- Holds the servo that swings a small humanoid's arm fore and aft, between the chest's front and back plates. One design serves both shoulders, where front and back change places.
- Datum: output axis at the servo's bottom cover; x down, y across, z into the servo.
- Servo: x -10.5 to 30.5, y ±10.5. Case screws 1.7 mm at x -7 and 27, y ±7.5, heads 1.4 mm high.
- Plates: inner faces at y ±15.5. Both have 2.2 mm holes at x 12.5, z 3.5. The back plate has another at x 3, and 2 mm pegs, 0.5 mm high, at x 7.7 and 18.5, z 4.4.
- Another servo lies at z -2.7. The deck under it has its top at x 34 and must not tip up.
- Load: 0.98 N m about the output axis.
- 4,000 a year, indoors.

Only 2.7 mm is free behind the servo, and the screw heads take 1.4. That points to 1 mm sheet, which leaves 0.3 mm.

The plate lies under the bottom cover. Two flanges, 24 mm long, fold up to meet the chest plates at y ±15.5. The stall torque reaches them as 0.98 / 0.031 = 32 N each. In front one screw takes it; at the back two screws and two pegs share it. Both flanges have the same two tapped holes and two 2.1 mm peg holes, so one piece fits either shoulder.

An M2 thread in 1 mm is too short, so drawn collars lengthen it to 1.8 mm. They point inward, where 4 mm is free beside the servo. With four collars and 4,000 pieces a year, stamping in 5052 pays for its die.

The plate runs on past the servo as a foot, down to x 33.8. It ends 0.2 mm above the deck and stops it from tipping.

The part in CadQuery (millimetres):

```python
"""Shoulder bracket. Under a shoulder servo's bottom cover, in that servo's frame. Its foot keeps the neck deck from tipping back"""

import math

import cadquery as cq

T = 1.0  # frames and brackets; the inside radius of every bend is one thickness
M2 = 2.0
COLLAR_H = 0.8  # all that the metal of a tapped hole gives: threads in sheet are 0.9 diameters long
PEG_HOLE = 2.1
SERVO_L, SERVO_W, SERVO_H = 41.0, 21.0, 31.0
HALF = SERVO_W / 2
FAR = SERVO_L - HALF
MID = (FAR - HALF) / 2
CASE_PITCH_X, CASE_PITCH_Y, CASE_CLEAR = 34.0, 15.0, 1.9
CASE_HOLES = [(MID + i * CASE_PITCH_X / 2, j * CASE_PITCH_Y / 2) for i in (-1, 1) for j in (-1, 1)]
BRACKET_GAP = 0.2
DEPTH = SERVO_H / 2
SHOULDER_AT = 66.0
SHOULDER_SERVO_X = 13.2
BRACKET_SCREWS = [(SHOULDER_SERVO_X + 3.5, z) for z in (53.5, 63.0)]
BRACKET_PEGS = [(SHOULDER_SERVO_X + 4.4, z) for z in (47.5, 58.3)]
DECK_Z = 31.0

edge = DEPTH - 2 * T
screws, pilots = ([(SHOULDER_AT - z, x - SHOULDER_SERVO_X) for x, z in points] for points in (BRACKET_SCREWS, BRACKET_PEGS))
start, stop, foot = -2.0, 22.0, SHOULDER_AT - DECK_Z - T - BRACKET_GAP

# the plate under the servo
half = [(-HALF, HALF), (start, HALF), (start, edge), (stop, edge), (stop, HALF), (foot, HALF)]
plate = (
    cq.Workplane("XY", origin=(0, 0, -T))
    .polyline(half + [(x, -y) for x, y in reversed(half)])
    .close()
    .extrude(T)
    .edges("|Z")
    .filter(lambda e: abs(e.Center().y) < HALF + T)
    .fillet(1)
    .faces(">Z")
    .workplane(origin=(0, 0, 0))
    .pushPoints(CASE_HOLES)
    .hole(CASE_CLEAR)
)

# one side with its bend
r = math.sqrt(0.5)
side = (
    cq.Workplane("YZ", origin=(start, 0, 0))
    .moveTo(edge, -T)
    .threePointArc((edge + 2 * T * r, T - 2 * T * r), (DEPTH, T))
    .lineTo(DEPTH, 7)
    .lineTo(DEPTH - T, 7)
    .lineTo(DEPTH - T, T)
    .threePointArc((edge + T * r, T - T * r), (edge, 0))
    .close()
    .extrude(stop - start)
    .edges("|Y and >Z")
    .fillet(1)
)

# the collars of the tapped holes, on the inside
collars = cq.Workplane("XZ", origin=(0, DEPTH - T, 0)).pushPoints(screws).circle((M2 + T) / 2).extrude(COLLAR_H)
outside = cq.Workplane("XZ", origin=(0, DEPTH, 0))
side = (
    side.union(collars)
    .cut(outside.pushPoints(screws).circle(M2 / 2).extrude(2 * T))
    .cut(outside.pushPoints(pilots).circle(PEG_HOLE / 2).extrude(2 * T))
)

result = plate.union(side).union(side.mirror("XZ"))
```
